The leaf tray of a pool robot hangs on catches further back, and this part steadies its front lip with a light downward push of about 5 N; the owner takes it off by hand each time the tray is emptied. Taking the lower outer edge of the deck's rim above the mouth's middle as zero, the rim is 2.5 mm thick, the hull's edge lies 3 mm behind it and 0.5 mm lower, and the lip's edge lies 60 mm lower and 1 mm further ahead, is 2 mm thick, runs right across the mouth and rises forward at 48°. Leaves must pass, nothing may stand more than 10 mm ahead of the rim, the water is chlorinated, and 3,000 are needed a year.

Anything across the mouth catches leaves, so the part should be thin and have few legs. One length of 1.2 mm wire does it: a folded apex hooks under the rim at the middle, and two legs spread downward to hooks on the lip, 86 mm either side.

The apex passes beneath the rim and turns up 1.5 mm behind it, so it cannot slip off forward. Each lower hook reaches 6.5 mm down inside the lip. It is bent to 1.8 mm inside, against a lip of 2 mm, so it grips. The legs are curved on a radius of 88 mm, not straight, which lets them flex and push: the apex presses up on the rim, and the hooks press down on the lip. A wire formed to the shape in which it sits would hardly press at all. So the bow of each leg is formed 3° straighter, to turn 45° and not 48°, which makes the wire about 3 mm taller when it is off; the program draws it in this free shape. The push of 5 N is an estimate and has to be tested.

The wire stands about 5 mm ahead of the rim. Hard-drawn 316 is springy and resists chlorine. A CNC bender forms hooks and legs in one run, with no joints.

CAD program (OpenSCAD, mm):

```openscad
// Retaining wire, drawn as it is formed, before it is sprung between rim and lip.
//
// z points up and -y ahead; the brief's zero, the rim's lower outer edge, lies at (0, -224, 92.5).

$fn = 96;

HALF_L = 224;
RIM = 92;
SEAM_GAP = 0.5;
SKIRT = RIM + SEAM_GAP;
WALL = 2.5;
TRAY_WALL = 2;
LIP_Y = -225;
LIP_Z = 32.5;
RAMP = 48;
WIRE_D = 1.2;
WIRE_HOOK = 8;
WIRE_HALF = 82;
WIRE_BOW_R = 110;
WIRE_TOP = 97.5;
WIRE_CATCH = 1.5;  // the apex rises behind the deck's rim,
WIRE_SEAT = 1;     // and presses on it from below
WIRE_FREE = 3;     // the legs are formed this many degrees straighter than they sit; 0 draws the wire in its place

RAMP_UP = [0, -cos(RAMP), sin(RAMP)];
RAMP_IN = [0, sin(RAMP), cos(RAMP)];
LIP = [0, LIP_Y, LIP_Z];

function unit(v) = v / norm(v);

// A bend of radius r at a corner, as [point, direction] stations.
function bend(before, corner, after, r) =
    let (
        a = unit(before - corner),
        b = unit(after - corner),
        half = acos(a * b) / 2,
        start = corner + a * r / tan(half),
        centre = corner + unit(a + b) * r / sin(half),
        out = unit(start - centre),
        steps = ceil($fn / 3)
    )
    [for (i = [0:steps])
        let (t = (180 - 2 * half) * i / steps)
        [centre + r * (out * cos(t) - a * sin(t)), -out * sin(t) - a * cos(t)]];

// The straights and bends of a path through [point, radius] corners, as stations.
function rounded(path) =
    let (
        n = len(path),
        stations = [
            [path[0][0], unit(path[1][0] - path[0][0])],
            for (i = [1:n - 2])
                each bend(path[i - 1][0], path[i][0], path[i + 1][0], path[i][1]),
            [path[n - 1][0], unit(path[n - 1][0] - path[n - 2][0])]
        ]
    )
    [for (i = [0:len(stations) - 1])
        if (i == 0 || norm(stations[i][0] - stations[max(i - 1, 0)][0]) > 1e-4)
            stations[i]];

// One normal per station, carried along the path without twist.
function normals(stations, found) =
    len(found) == len(stations) ? found :
    let (
        t = stations[len(found)][1],
        n = found[len(found) - 1]
    )
    normals(stations, concat(found, [unit(n - (n * t) * t)]));

// One hook straddles the deck's rim, two straddle the lip; the legs between them are formed straighter than they sit.
rim_r = (WALL + WIRE_D) / 2 + 0.05;
lip_r = (TRAY_WALL + WIRE_D) / 2 - 0.1;
back = -HALF_L + WALL / 2 + rim_r;
front = -HALF_L + WALL / 2 - rim_r;
leg = -HALF_L + WALL / 2 - 3 * rim_r;
under = LIP - RAMP_IN * (lip_r - TRAY_WALL / 2);
knee = under + RAMP_UP * ((under[1] - leg) / cos(RAMP)) + [WIRE_HALF, 0, 0];
low = under - RAMP_UP * WIRE_HOOK + [WIRE_HALF, 0, 0];
top = under + RAMP_UP * lip_r + [WIRE_HALF + 2 * rim_r, 0, 0];
bow = [0.33 * WIRE_HALF, leg, knee[2] + 11];

// all beyond the bow's corner turns down about it
function turned(p) =
    let (d = p - bow)
    bow + [d[0] * cos(WIRE_FREE) + d[2] * sin(WIRE_FREE),
           d[1],
           d[2] * cos(WIRE_FREE) - d[0] * sin(WIRE_FREE)];

half_path = [
    [[rim_r, back + 1.1, SKIRT + WIRE_CATCH], 0.95 * rim_r],
    [[rim_r, back - 0.55, SKIRT - WIRE_SEAT], rim_r],
    [[rim_r, front, SKIRT - WIRE_SEAT], rim_r],
    [[rim_r, front, WIRE_TOP], rim_r],
    [[rim_r, leg, WIRE_TOP], rim_r],
    [[rim_r, leg, SKIRT - 4], 8],
    [bow, 0.8 * WIRE_BOW_R],
    [turned(knee), rim_r],
    [turned(low), rim_r],
    [turned(low + [2 * rim_r, 0, 0]), rim_r],
    [turned(top), lip_r],
    [turned(top + RAMP_IN * 2 * lip_r), lip_r],
    [turned(top + RAMP_IN * 2 * lip_r - RAMP_UP * WIRE_HOOK), 0]
];

whole_path = [
    for (i = [len(half_path) - 1:-1:0])
        let (p = half_path[i][0])
        [[-p[0], p[1], p[2]], half_path[i][1]],
    each half_path
];

// A round wire of diameter d along the path.
module wire(path, d) {
    stations = rounded(path);
    across = normals(stations, [unit(cross(stations[0][1], [1, 0, 0]))]);
    sides = ceil($fn / 2);
    last = len(stations) - 1;

    points = [
        for (i = [0:last])
            let (p = stations[i][0], n = across[i], m = cross(stations[i][1], n))
            for (j = [0:sides - 1])
                let (angle = 360 * j / sides)
                p + d / 2 * (n * cos(angle) + m * sin(angle))
    ];
    faces = [
        [for (j = [0:sides - 1]) j],
        for (i = [0:last - 1], j = [0:sides - 1])
            let (
                k = (j + 1) % sides,
                here = i * sides,
                next = here + sides
            )
            each [[here + j, next + j, next + k], [here + j, next + k, here + k]],
        [for (j = [sides - 1:-1:0]) last * sides + j]
    ];
    polyhedron(points = points, faces = faces, convexity = 10);
}

wire(whole_path, WIRE_D);
```
